Inside a robot's elbow a shaft spins at up to 2,750 rpm, with loose motor cables lying round it. They must be kept off it. Distances run forward from the rear face of the housing's bulkhead.

- The shaft is 37 mm in diameter. Its flange, 62 mm across, begins at 119.5, and screw heads on a 45 mm circle reach back to 115.5.
- The still housing of the reducer that the shaft drives begins at 132.5. A motor lies beside the shaft, 37 mm from its axis at the nearest.
- A thin ball bearing, 47 mm outside, fills the first 7 mm of a 47 H7 bore. That bore runs on to the front of an aluminium boss, at 28.
- The bearing's outer ring needs up to 0.5 mm of axial freedom, and no more.
- The guard stands still. It goes in from the front, before the shaft.
- Load: only the push of the cables. Most are 5 mm thick, the thinnest 4 mm.
- 300 are needed yearly.

The bore's free end is the natural place to hold a still tube round the shaft, so the guard needs no screws. I turn it from 70 mm aluminium bar, as a tube of 50 × 40 mm with a bell at its free end. The 40 bore leaves 1.5 mm all round the 37 mm shaft.

One end is turned down to 47.04 mm for a light press fit, over 20.5 mm. The 50 mm shoulder then meets the boss at 28, and the guard's end stops at 7.5. That leaves the bearing exactly its 0.5 mm, so the shoulder sets the float and no spacer is needed. The wall at the seat is still 3.5 mm.

The tube runs to 110, 5.5 mm short of the turning screw heads, and opens there into the bell. The bell's outer edges are chamfered by 1 mm, where cables rub. The press end has a lead of its own, so that it enters the bore straight.

A plain tube that ended at 110 would not keep the cables off: a 5 mm cable fits into the 5.5 mm gap, and the screw heads and the flange would spin uncovered beyond it. So the bell covers both. It is 70 mm outside and 66 mm inside, and runs from 110 to 130.5, with a 3 mm web at its rear. That clears the flange by 2 mm all round and the heads by 2.5 mm, and leaves only 2 mm to the reducer's housing, too little for any cable. The bell goes in through the reducer's 115 mm seat, and clears the motor by 2 mm. The whole guard is 123 mm long.

The part in FreeCAD (millimetres):

```python
"""Shaft guard. Its z runs forward from its press end, which lies 7.5 in front of the bulkhead's rear face."""

import FreeCAD as App
import Part
from FreeCAD import Vector

END_FLOAT = 0.5

SHAFT_BEARING = (35, 47, 7)  # 6807
GUARD_TUBE, GUARD_LENGTH, GUARD_BOSS, TUBE_PRESS = (50, 40), 123, (60, 28), 0.04  # a still tube keeps the harness off the drive shaft
GUARD_BELL, BELL_REAR, BELL_WEB = (70, 66), 102.5, 3  # its free end is a bell over the shaft's flange and screw heads


def revolved(profile):
    points = [Vector(r, 0, z) for r, z in profile]
    half = Part.Face(Part.makePolygon(points + points[:1]))
    return half.revolve(Vector(0, 0, 0), Vector(0, 0, 1), 360)


GUARD_TIGHT, GUARD_SHOULDER = (SHAFT_BEARING[1] + TUBE_PRESS) / 2, GUARD_BOSS[1] - (SHAFT_BEARING[2] + END_FLOAT)
GUARD_PROFILE = [(GUARD_TUBE[1] / 2, 0), (GUARD_TIGHT - 0.5, 0), (GUARD_TIGHT, 1.5), (GUARD_TIGHT, GUARD_SHOULDER), (GUARD_TUBE[0] / 2, GUARD_SHOULDER), (GUARD_TUBE[0] / 2, BELL_REAR),
                 (GUARD_BELL[0] / 2 - 1, BELL_REAR), (GUARD_BELL[0] / 2, BELL_REAR + 1), (GUARD_BELL[0] / 2, GUARD_LENGTH - 1), (GUARD_BELL[0] / 2 - 1, GUARD_LENGTH),
                 (GUARD_BELL[1] / 2, GUARD_LENGTH), (GUARD_BELL[1] / 2, BELL_REAR + BELL_WEB), (GUARD_TUBE[1] / 2, BELL_REAR + BELL_WEB)]

result = revolved(GUARD_PROFILE)
Part.show(result)
```
